House air, water and vacuum enter a wafer grinder through a niche in its side, so that valves and fittings don't stick out; this liner forms the niche and holds the plate that carries them. The wall is 2 mm steel with an opening of 560 x 435 mm. Depths count from its outer face, and other places from the opening's centre. A plate of 556 x 431 x 2 mm is screwed in from outside by four M4 screws at ±268 and ±205 mm, its face 77 mm deep, and what it carries behind stays within 503 x 345 mm. A 60 mm frame tube lies 2 to 62 mm deep, its underside level with the opening's upper edge; from its inner face a second 60 mm tube runs inward at the same height, centred 80 mm toward the rear. Valve handles take 1 N m. Forty a year, for a dry room.

What is wanted is a box with an open front, a ledge for the plate, and a ceiling that gives way to two frame tubes. DC01 sheet of 2 mm, laser-cut and folded, makes it in one piece that can be welded to the steel wall and coated with it. Its corners are welded.

The bottom and both sides are 79 mm deep. They reach from the back of the ledge, 81 mm in, to the inside of the wall.

The top fold is only 19 mm deep, because the frame tube is the rest of the ceiling. It has a notch 61 mm wide for the second tube, with 0.5 mm at each side; an unbroken fold would run into that tube.

The back is cut out to 530 x 385 mm, which passes all valves and fittings with at least 13 mm to spare at each edge. What remains is a ledge 15 mm wide at the sides and 25 mm above and below. Four 5.4 mm holes in it take self-clinching M4 nuts, as 2 mm of sheet holds little thread.

The part in build123d (millimetres):

```python
"""Niche liner. Its origin is behind the opening's centre, on the back of the ledge, 81 mm in from the wall's outer face; x points to the machine's rear, y up and z out of the niche."""

from build123d import *

UP = (0, 0, 1)
RIGHT = (1, 0, 0)
CUT = Mode.SUBTRACT


def pm(half, about=0):
    return about - half, about + half


def grid(xs, ys, zs):
    """Every point with one of these x, y and z; each is a number or several."""
    xs, ys, zs = (v if isinstance(v, (tuple, list)) else (v,) for v in (xs, ys, zs))
    return [(x, y, z) for x in xs for y in ys for z in zs]


CLINCH_HOLE = {3: 4.2, 4: 5.4, 5: 6.4}  # self-clinching nuts, behind a sheet
DEPTH = 1480
SEAM = DEPTH / 2
SHEET, BEND = 2, 2
EDGE_BREAK = 0.3  # on cut and sawn edges that a hand meets; they are broken by hand before the coat
TUBE = 60
CROSS_RAIL_Y = (32, 1190, DEPTH - 32)
NICHE_W = 560
NICHE_H = 435
NICHE_DEEP = 77
NICHE_Y = 1.5 * SEAM
NICHE_SCREWS = grid(pm(268), pm(205), 0)


def facing(point, way, x=None):
    """A place with its z along way; on an upright wall its y points up."""
    return Location(Plane(point, x_dir=x or (RIGHT if way[2] else Vector(UP).cross(Vector(way))), z_dir=way))


def block(xs, ys, zs, mode=Mode.ADD):
    with Locations(tuple(sum(v) / 2 for v in (xs, ys, zs))):
        Box(*(abs(v[1] - v[0]) for v in (xs, ys, zs)), mode=mode)


def rounds(points, way, d, length, mode=Mode.ADD):
    with Locations(*[facing(p, way) for p in points]):
        Cylinder(d / 2, length, align=(Align.CENTER, Align.CENTER, Align.MIN), mode=mode)


def prism(points, way, outline, length, mode=Mode.ADD):
    """An outline, standing on each point and drawn out along way."""
    with BuildPart() as body:
        extrude(outline, amount=length, dir=UP)
    with Locations(*[facing(p, way) for p in points]):
        add(body.part, mode=mode)


def pad(points, way, w, h, length, r=0, mode=Mode.ADD):
    with BuildSketch() as outline:
        RectangleRounded(w, h, r) if r else Rectangle(w, h)
    prism(points, way, outline.sketch, length, mode)


def opening(points, way, w, h, depth=SHEET, r=0):
    pad(points, way, w, h, depth, r, CUT)


def folded(plane, corners, start, end, t=SHEET, r=BEND):
    """A strip bent along the corners of one of its faces; the metal lies to the left of that line."""
    face = [Vector(p) for p in corners]
    ways = [(b - a).normalized() for a, b in zip(face, face[1:])]
    lefts = [Vector(-w.Y, w.X) for w in ways]
    back = [p + (a + b) * (t / (1 + a.dot(b))) for p, a, b in zip(face, lefts[:1] + lefts, lefts + lefts[-1:])]
    with BuildPart() as strip:
        with BuildSketch(plane.offset(start)) as section:
            Polygon(*face, *back[::-1], align=None)
            for k in range(1, len(face) - 1):
                outer, inner = (face[k], back[k]) if ways[k - 1].cross(ways[k]).Z > 0 else (back[k], face[k])
                fillet(section.vertices().sort_by_distance(inner)[0], r)
                fillet(section.vertices().sort_by_distance(outer)[0], r + t)
        extrude(amount=end - start, dir=plane.z_dir)
    add(strip.part)


def tray(w, h, flanges, closed=True):
    """A sheet on z = 0 with its edges at +x, +y, -x, -y folded up so high; closed corners keep a gap of 0.5."""
    zone = SHEET + BEND
    inset = [zone if high else 0 for high in flanges]
    block((inset[2] - w / 2, w / 2 - inset[0]), (inset[3] - h / 2, h / 2 - inset[1]), (0, SHEET))
    for k, high in enumerate(flanges):
        if high:
            out, half = (h / 2, w / 2) if k % 2 else (w / 2, h / 2)
            before, after = inset[k - 1], inset[(k + 1) % 4]
            short = (SHEET + 0.5) * (k % 2) if closed else zone
            with Locations(Rot(0, 0, 90 * k)):
                folded(Plane.XZ, [(out - zone - 1, 0), (out, 0), (out, zone + 1)], after - half, half - before)
                block((out - SHEET, out), (min(short, before) - half, half - min(short, after)), (zone, high))


def cut_edges(part):
    """The rims of a sheet's outline and cut-outs on both of its faces, followed round the bends; round holes are left out."""
    sides, rims = {}, ShapeList()
    for face in part.faces():
        for edge in face.edges():
            sides.setdefault(edge, []).append(face)
    skins = list(part.faces().sort_by(SortBy.AREA)[-1:])
    skins.append(part.faces().filter_by(GeomType.PLANE).filter_by(lambda face: face.normal_at().dot(skins[0].normal_at()) < -0.999).sort_by_distance(skins[0].center())[0])
    for face in skins:
        for edge in face.edges():
            other = next(side for side in sides[edge] if side != face)
            if other.normal_at(edge @ 0.5).dot(face.normal_at(edge @ 0.5)) < 0.999:
                rims += [] if edge.is_closed else [edge]
            elif other not in skins:
                skins.append(other)
    return rims


def drill(points, way, d, depth):
    rounds(points, way, d, depth, CUT)


deburred = True

with BuildPart() as liner:
    deep = NICHE_DEEP + SHEET
    tray(NICHE_W + 2 * SHEET, NICHE_H + 2 * SHEET, (deep, deep - TUBE, deep, deep))  # the frame tube along the wall is the rest of its ceiling
    block(pm(NICHE_W), (NICHE_H / 2, NICHE_H), (deep - TUBE, deep), CUT)
    block(pm(TUBE / 2 + 0.5, CROSS_RAIL_Y[1] - NICHE_Y), (NICHE_H / 2 - BEND, NICHE_H), (0, deep), CUT)
    opening([(0, 0, 0)], UP, NICHE_W - 30, NICHE_H - 50, r=10)
    drill(NICHE_SCREWS, UP, CLINCH_HOLE[4], SHEET)
    if deburred:
        chamfer(cut_edges(liner.part).filter_by(lambda edge: edge.length > NICHE_DEEP), EDGE_BREAK)  # its corners are welded

result = liner.part
```
